This is the body of a servo motor. It holds the stator and two end shields on one axis and leads heat away. Sizes are in mm from the rear end face and the axis; y points to the terminal box.

- Stator: steel, 105.94 across, from 47 to 207, put in from the front; 42 N m peak.
- Shields: seating faces 236 apart; spigots 105.9 across and 7 long, with O-rings. Eight M4 screws each, at (±33, ±53) and (±53, ±33), reach 9 in.
- Rear locating pin: 3 across, at (20, -55), 6.5 in.
- Four M8 mounting bolts at the front, on a 130 circle on the diagonals, with 15 mm washers, fitted from behind.
- Terminal box on the flat at y = 60: M4 screws at 6 and 57, x = ±24.5. Leads pass a 21 x 9 slot along the axis, at 20.5, x = 10, and a 9 hole at 17, x = 22.5.
- Runs from -15 to 120 °C; 3,000 a year.

The section is constant over 236 mm, so it is extruded in 6063-T6, sawn, and bored from both ends. The extruded bore of 105 mm stays as a land from 9 to 47 mm, and its 0.5 mm step stops the stator.

Between 20 and 120 °C the bore outgrows the steel by 0.12 mm, so a light press fit would let go. The 106 mm bore leaves 0.06 mm for epoxy cured hot. At 42 N m the bond carries only 792 N over 53,000 mm², or 0.015 MPa.

Four corner hollows, with walls 38 mm from the middle, leave 8 mm round each mounting bolt for its washer. The wall is 7 mm at the flats and 3.8 mm behind the hollows. The shield screws go into the thick shoulders between, tapped 11 mm deep. Lead-ins of 0.6 x 1.5 mm let the O-rings enter uncut. Narrow grooves run along the shoulders.

The part in CadQuery (millimetres):

```python
"""Housing."""

import math
import cadquery as cq

FRAME = 120
HOUSING_HOLLOW = (38, 7.5, 5)  # leaves 8 round each M8 mounting bolt, for its head and washer (DIN 974-1)
GROOVE_W = 1.5
GROOVE_DEPTH, HOLLOW_GROOVE_DEPTH = 2.5, 1.5
FLAT_GROOVES = (31.6, 35.3)  # from the middle of a flat
HOLLOW_GROOVE = 54.5  # from the axis, in the wall of the hollow
GROOVE_LIP = 0.35
TIE_SIDE, TIE_OUT = 33, 53  # shield screws, one in each shoulder
THREAD = {3: (0.5, 2.5, 3.4), 4: (0.7, 3.3, 4.5), 5: (0.8, 4.2, 5.5), 8: (1.25, 6.8, 9)}
DRILL_POINT = 118
SHIELD_T = 11
HOUSING_L = 236
STACK_AT = 58
BORE = 106  # stator seat and both shield registers
EXTRUDED_BORE = 105  # stays as a land that stops the stator
REGISTER_L = 8
BORE_LEAD_IN = (0.6, 1.5)  # radial, axial: the O-rings pass here
TIE_TAP, TIE_DRILL = 11, 13.5
BOX_TAP, BOX_DRILL = 7.5, 9
PIN_AT, PIN_D, PIN_L, PIN_OUT = (20, -55), 3, 10, 3.5  # ISO 8752: the rear shield goes on one way only
PIN_HOLE_L = PIN_L - PIN_OUT + 0.5
BOX_AT = 41
BOX_SCREW_X, BOX_SCREW_Y = (-24, 27), 24.5  # inside the grooves and the shield's seam, which run under the gasket
POWER_BUSH_AT, POWER_BUSH = (-9.5, 10), (21, 9)
SIGNAL_BUSH_AT, SIGNAL_BUSH = (-13, 22.5), 9


def slope(degrees):
    return math.tan(math.radians(degrees))


def in_shoulders(side, out):
    """Eight places, one toward each end of each flat, in order round the frame."""
    return sorted([(a * u, b * v) for u, v in ((side, out), (out, side)) for a in (1, -1) for b in (1, -1)], key=lambda p: math.atan2(p[1], p[0]))


TIE_HOLES = in_shoulders(TIE_SIDE, TIE_OUT)
BOX_HOLES = [(x, side * BOX_SCREW_Y) for x in BOX_SCREW_X for side in (1, -1)]


def inside(profile):
    """The room between a bored profile, in (radius, z), and the axis."""
    points = [(0, profile[0][1]), *profile, (0, profile[-1][1])]
    return cq.Workplane("XZ").polyline(points).close().revolve(360, (0, 0), (0, 1))


def tapped_hole(size, thread, drilled):
    """A blind tapped hole that runs down from z = 0."""
    core = THREAD[size][1] / 2
    return inside([(size / 2, 0), (size / 2, -thread), (core, -thread), (core, -drilled), (0.001, -drilled - core / slope(DRILL_POINT / 2))])


def drilled_hole(d, depth):
    """A blind plain hole that runs down from z = 0."""
    return inside([(d / 2, 0), (d / 2, -depth), (0.001, -depth - d / 2 / slope(DRILL_POINT / 2))])


def frame_outline(hollow):
    """Four flats and four corner hollows, with grooves."""
    wall, hollow_r, shoulder_r = hollow
    h = FRAME / 2
    corners = [
        (h, -wall), (h, wall), (wall, wall), (wall, h), (-wall, h), (-wall, wall),
        (-h, wall), (-h, -wall), (-wall, -wall), (-wall, -h), (wall, -h), (wall, -wall),
    ]
    outline = (
        cq.Sketch()
        .polygon([*corners, corners[0]])
        .vertices(">X or <X or >Y or <Y")
        .fillet(shoulder_r)
        .reset()
        .vertices(cq.selectors.BoxSelector((-wall - 1, -wall - 1, -1), (wall + 1, wall + 1, 1)))
        .fillet(hollow_r)
        .reset()
    )
    smooth = outline.wires().val()
    joints = smooth.Vertices()
    outline.reset()

    signs = [(a, b) for a in (1, -1) for b in (1, -1)]
    flat = [(a * h, b * u) for u in FLAT_GROOVES for a, b in signs]
    in_hollow = [(a * HOLLOW_GROOVE, b * wall) for a, b in signs]
    flat_run = 2 * GROOVE_DEPTH - GROOVE_W
    hollow_run = 2 * HOLLOW_GROOVE_DEPTH - GROOVE_W
    outline = (
        outline
        .push(flat).slot(flat_run, GROOVE_W, angle=0, mode="s").reset()
        .push([(y, x) for x, y in flat]).slot(flat_run, GROOVE_W, angle=90, mode="s").reset()
        .push(in_hollow).slot(hollow_run, GROOVE_W, angle=90, mode="s").reset()
        .push([(y, x) for x, y in in_hollow]).slot(hollow_run, GROOVE_W, angle=0, mode="s").reset()
    )

    def is_lip(v):
        """A corner in which a groove breaks the smooth outline."""
        return smooth.distance(v) < 1e-4 and all(v.distance(j) > 1e-4 for j in joints)

    return outline.vertices().filter(is_lip).chamfer(GROOVE_LIP).reset()  # the lips of the grooves


HOUSING_REAR_BORE = [(BORE / 2 + BORE_LEAD_IN[0], 0), (BORE / 2, BORE_LEAD_IN[1]), (BORE / 2, REGISTER_L), (EXTRUDED_BORE / 2, REGISTER_L + 1)]
HOUSING_SEAT = [(BORE / 2, STACK_AT - SHIELD_T), (BORE / 2, HOUSING_L - BORE_LEAD_IN[1]), (BORE / 2 + BORE_LEAD_IN[0], HOUSING_L)]

# The top flat, with its origin under the middle of the box.
HOUSING_TOP = cq.Plane(origin=(0, FRAME / 2, BOX_AT - SHIELD_T), xDir=(0, 0, 1), normal=(0, 1, 0))
FRONT_END = cq.Plane(origin=(0, 0, HOUSING_L), xDir=(1, 0, 0), normal=(0, 0, 1))
REAR_END = cq.Plane(origin=(0, 0, 0), xDir=(1, 0, 0), normal=(0, 0, -1))


def holes(plane, places, hole):
    """Copies of a hole that run down from a plane."""
    return cq.Workplane(plane).pushPoints(places).eachpoint(hole.val(), useLocalCoordinates=True)


housing = (
    cq.Workplane("XY")
    .placeSketch(frame_outline(HOUSING_HOLLOW))
    .extrude(HOUSING_L)
    .cut(cq.Workplane("XY").circle(EXTRUDED_BORE / 2).extrude(HOUSING_L))
    .cut(inside(HOUSING_REAR_BORE))
    .cut(inside(HOUSING_SEAT))
)

tie_hole = tapped_hole(4, TIE_TAP, TIE_DRILL)
for end in (FRONT_END, REAR_END):
    housing = housing.cut(holes(end, TIE_HOLES, tie_hole))

pin_hole = drilled_hole(PIN_D, PIN_HOLE_L).rotate((0, 0, 0), (1, 0, 0), 180).translate((*PIN_AT, 0))
housing = housing.cut(pin_hole)

# box screws and lead openings
housing = housing.cut(holes(HOUSING_TOP, BOX_HOLES, tapped_hole(4, BOX_TAP, BOX_DRILL)))
housing = housing.cut(cq.Workplane(HOUSING_TOP).pushPoints([POWER_BUSH_AT]).slot2D(*POWER_BUSH).extrude(-FRAME / 4))
housing = housing.cut(cq.Workplane(HOUSING_TOP).pushPoints([SIGNAL_BUSH_AT]).circle(SIGNAL_BUSH / 2).extrude(-FRAME / 4))

result = housing
```
